A sprung lid on an outdoor-grade socket turns about 160° on this piece. Datum: middle of the hinge, x to the right.

Two plastic ears, from 14.2 to 17.4 mm on each side, hold it without turning. The left ear has a hole of 2.92 mm, the right one 4.92 mm. The lid turns on a web between x −13.8 and −8.8, with an eye of 3.15 mm, and must not wander to the right. From there to x 13.4 a torsion spring of 5.4 mm inside diameter lies round the piece; its leg pushes with up to 11 N.

It goes in from the right, last of all, through ear, spring and lid. Splashes reach it. 30,000 a year.

The two ear holes ask for a stepped pin that enters thin end first. The 3 mm tip passes the right ear and the spring freely, finds the lid's eye with 0.15 mm of play and presses into the left ear. The 5 mm part follows through the spring and presses into the right ear. Both fits have 0.08 mm of interference, and the thick end is knurled so that it stays.

The step lies at x −8.7, 0.1 mm beyond the lid's web. Its shoulder keeps the lid from moving right, so no washer or clip is needed.

I turn it from 5 mm bar of 304 stainless, since splashes would rust plain steel. One step and no undercut suit that process. Cold heading won't do: the thick part would take 71 mm of 3 mm wire, 24 times its diameter, and squeezing 5 mm wire down to 3 mm takes 64% off its section, too much for 304, which hardens fast. The pin is 34.8 mm long, flush with both ears, and a short chamfer at the tip and the slope of the step lead it in.

CAD program (FreeCAD, mm):

```python
"""Hinge pin. It lies along z, which is the brief's x. The knurl on its thick end isn't drawn."""

import FreeCAD as App
import Part
from FreeCAD import Vector

EAR_OUT = 17.4
ARM_HALF = 13.8
ARM_WALL = 5
PIN_D = 5
PIN_TIP_D = 3


def pin_profile():
    """Radius and place along the hinge pin; its shoulder keeps the lid to the left"""
    r, tip, step = PIN_D / 2, PIN_TIP_D / 2, ARM_WALL - ARM_HALF + 0.1
    return [(0, -EAR_OUT), (tip - 0.3, -EAR_OUT), (tip, 0.6 - EAR_OUT), (tip, step), (r, step + 0.5),
            (r, EAR_OUT - 0.3), (r - 0.3, EAR_OUT), (0, EAR_OUT)]


points = [Vector(x, 0, z) for x, z in pin_profile()]
profile = Part.Face(Part.makePolygon(points + points[:1]))
pin = profile.revolve(Vector(0, 0, 0), Vector(0, 0, 1), 360)

result = pin
Part.show(result)
```
